The valve chest of a robot's sanding head is closed by a lid that also carries the electronics and air parts, so that they come away together for repair. The chest's face is 60 by 121 mm, its opening 46 by 105 mm. From the top edge and the centre line: six M3 threads lie 26.5 mm either side, at 6.5, 60.5 and 114.5 mm down. Inside hangs an air manifold with M3 threads 17 mm left at 18 mm and 17 mm right at 32 mm; a hose fitting with a 13 mm hexagon screws into it from outside at 25 mm. A cable socket with an M16 × 1.5 thread sits at 48 mm. A circuit board stands on M3 spacers 17.5 mm either side, at 59 and 107 mm. Hose and cable may tug with 50 N, in dust. Make 300 a year.

A flat plate suffices, since the chest gives the depth. I take 4 mm 6061-T6: it gives the socket's M16 × 1.5 thread 2.7 turns and the M3 spacers 1.3 diameters, so nothing needs a nut inside a crowded chest. A 50 N tug in the middle, carried by a 40 mm strip between the screw rows, less the socket's 16 mm hole, makes about 10 MPa. The outline matches the chest's face, with 2 mm corners. The hose fitting goes through a plain 17 mm hole, which clears the 15 mm corners of its hexagon, and screws into the manifold itself, so the lid is no part of the air joint. Manifold and lid screws pass through 3.4 mm holes from outside. The blank is laser-cut, then drilled and tapped in a jig, which keeps the many hole positions together. Anodising guards it against wear by dust.

The model, in build123d:

```python
"""Head lid."""

from typing import NamedTuple
from build123d import *

G18, UNF516 = 9.73, 7.94  # major diameters of G1/8 (ISO 228) and of 5/16-24 UNF
PITCH = {3: 0.5, 4: 0.7, 5: 0.8, 6: 1, 8: 1.25, 10: 1.5, 12: 1.75, 16: 1.5, G18: 0.907, UNF516: 1.058}
CLEARANCE = {3: 3.4, 4: 4.5, 5: 5.5, 6: 6.6, 8: 9, 10: 11, 12: 13.5, 16: 18}
COUNTERBORE = {3: 6.2, 4: 7.6, 5: 10, 6: 11, 8: 15, 10: 18, 12: 20}
WAYS = {"+X": (1, 0, 0), "-X": (-1, 0, 0), "+Y": (0, 1, 0), "-Y": (0, -1, 0), "+Z": (0, 0, 1), "-Z": (0, 0, -1)}


class Holes(NamedTuple):
    """Like holes that enter a face. kind: drill, tap or ream; sink: the depth of a counterbore for a screw of that size."""
    face: Plane
    spots: list
    d: float
    depth: float
    kind: str = "drill"
    through: bool = True
    sink: float = 0
    screw: int = 0


class Seat(NamedTuple):
    """A round recess above its floor. A fit is H7 and has a lead-in; cored: the hole that is already there."""
    floor: Plane
    d: float
    height: float
    fit: bool = False
    cored: float = 0


class Pocket(NamedTuple):
    """All that stands above the floor inside an outline. An open one is a face with nothing beside it."""
    floor: Plane
    outline: Sketch
    height: float
    open: bool = False


def face(way, x=0, y=0, z=0):
    """The plane through a point that looks that way."""
    return Plane((x, y, z), x_dir=(0, 1, 0) if "X" in way else (1, 0, 0), z_dir=WAYS[way])


def corners(width, height, x=0, y=0):
    return [(x + i * width / 2, y + j * height / 2) for i, j in ((-1, -1), (1, -1), (1, 1), (-1, 1))]


def pair(apart, x=0, y=0):
    return [(x - apart / 2, y), (x + apart / 2, y)]


def tapped(on, spots, size, depth, through=False):
    return Holes(on, spots, size, depth, "tap", through)


def clear(on, spots, size, depth, sink=0):
    return Holes(on, spots, CLEARANCE[size], depth, sink=sink, screw=size)


def pilot_drill(holes):
    """Diameter and full depth of the drill that goes first."""
    if holes.kind == "tap":
        return round(holes.d - PITCH[holes.d] + 0.001, 1), holes.depth + (0 if holes.through else 2.5 * PITCH[holes.d])
    if holes.kind == "ream":
        return holes.d - (0.2 if holes.d <= 13 else 0.5), holes.depth + (0 if holes.through else 1)
    return holes.d, holes.depth


def disc(d, x=0, y=0):
    with BuildSketch() as sketch:
        with Locations((x, y)):
            Circle(d / 2)
    return sketch.sketch


def panel(width, height, radius=0, x=0, y=0):
    with BuildSketch() as sketch:
        with Locations((x, y)):
            RectangleRounded(width, height, radius) if radius else Rectangle(width, height)
    return sketch.sketch


def polygon(points, radius=0):
    """A closed outline; its corners off the Y axis are rounded."""
    with BuildSketch() as sketch:
        with BuildLine():
            Polyline(*points, close=True)
        make_face()
        if radius:
            fillet([v for v in sketch.vertices() if abs(v.X) > 1e-6], radius)
    return sketch.sketch


LEAD_IN = 0.5
SHELL_LEN = 121
CHEST_X = 66
CHEST_W = 60
HEAD_LID_T = 4
MANIFOLD_Z = -25
HEAD_BOARD, HEAD_BOARD_Z, HEAD_SOCKET_Z = (43, 56), -83, -48
HEAD_BOARD_HOLES = corners(HEAD_BOARD[0] - 8, HEAD_BOARD[1] - 8)
CHEST = face("+X", CHEST_X)
HEAD_LID_TAPS = tapped(CHEST, corners(53, 108, y=-SHELL_LEN / 2) + pair(53, y=-SHELL_LEN / 2), 3, 8)
HEAD_LID_TOP = Plane.XY.offset(HEAD_LID_T)
HEAD_LID_BOLTS = clear(HEAD_LID_TOP, HEAD_LID_TAPS.spots, 3, HEAD_LID_T)
MANIFOLD_BOLTS = clear(HEAD_LID_TOP, [(-17, MANIFOLD_Z + 7), (17, MANIFOLD_Z - 7)], 3, HEAD_LID_T)
HEAD_STANDOFF_TAPS = tapped(HEAD_LID_TOP, [(x, y + HEAD_BOARD_Z) for x, y in HEAD_BOARD_HOLES], 3, HEAD_LID_T, True)
HEAD_SOCKET_TAP = tapped(HEAD_LID_TOP, [(0, HEAD_SOCKET_Z)], 16, HEAD_LID_T, True)
HEAD_LID_CUTS = [HEAD_LID_BOLTS, MANIFOLD_BOLTS, HEAD_STANDOFF_TAPS, HEAD_SOCKET_TAP]


def spin(points, on=Plane.XY, radius=0, mode=Mode.ADD):
    """Revolves (radius, height) points about a plane's normal."""
    upright = Plane(on.origin, x_dir=on.x_dir, z_dir=-on.y_dir)
    revolve(upright * polygon(points, radius), Axis(on.origin, on.z_dir), mode=mode)


def pad(outline, start, end, on=Plane.XY, taper=0, mode=Mode.ADD):
    """Extrudes an outline between two heights above a plane."""
    way = on.z_dir if end > start else -on.z_dir
    extrude(on.offset(start) * outline, abs(end - start), dir=way, taper=taper, mode=mode)


def hole_line(holes):
    """The half section of a hole: counterbore, thread or reamed length, and the drill's point if it is blind."""
    drill, drilled = pilot_drill(holes)
    mouth = [(COUNTERBORE[holes.screw] / 2, 0), (COUNTERBORE[holes.screw] / 2, -holes.sink)] if holes.sink else []
    points = [(0, 0), *mouth, (holes.d / 2, -holes.sink), (holes.d / 2, -holes.depth)]
    if not holes.through and holes.kind != "drill":
        points += [(drill / 2, -holes.depth), (drill / 2, -drilled)]
    return points + [(0, -drilled - (0 if holes.through else 0.3 * drill))]


def chips(cut):
    """The solids that one cut takes away."""
    with BuildPart() as chip:
        if isinstance(cut, Holes):
            spin(hole_line(cut))
        elif isinstance(cut, Seat):
            r, top = cut.d / 2, cut.height
            spin([(0, 0), (r, 0), *([(r, top - LEAD_IN), (r + LEAD_IN, top)] if cut.fit else [(r, top)]), (0, top)], cut.floor)
        else:
            pad(cut.outline, 0, cut.height, cut.floor)
    return [place * chip.part for place in places(Location(), cut, sunk=False)] if isinstance(cut, Holes) else [chip.part]


def machine(*cuts):
    """Cuts faces, then seats, then holes into the piece that is being built."""
    for kind in (Pocket, Seat, Holes):
        if taken := [chip for cut in cuts if isinstance(cut, kind) for chip in chips(cut)]:
            add(taken, mode=Mode.SUBTRACT)


def places(frame, holes, lift=0, sunk=True):
    """Where the screws of these holes bear, or what stands at a height above them."""
    return [frame * holes.face.location * Pos(x, y, lift - holes.sink * sunk) for x, y in holes.spots]


def pierced(outline, *openings):
    """A flat outline less windows and plain holes."""
    with BuildSketch() as flat:
        add(outline)
        for opening in openings:
            if isinstance(opening, Holes):
                with Locations(*opening.spots):
                    Circle(opening.d / 2, mode=Mode.SUBTRACT)
            else:
                add(opening, mode=Mode.SUBTRACT)
    return flat.sketch


def head_lid_flat():
    return pierced(panel(CHEST_W, SHELL_LEN, 2, y=-SHELL_LEN / 2), disc(17, y=MANIFOLD_Z))


with BuildPart() as lid:
    extrude(head_lid_flat(), HEAD_LID_T)
    machine(*HEAD_LID_CUTS)

result = lid.part
```
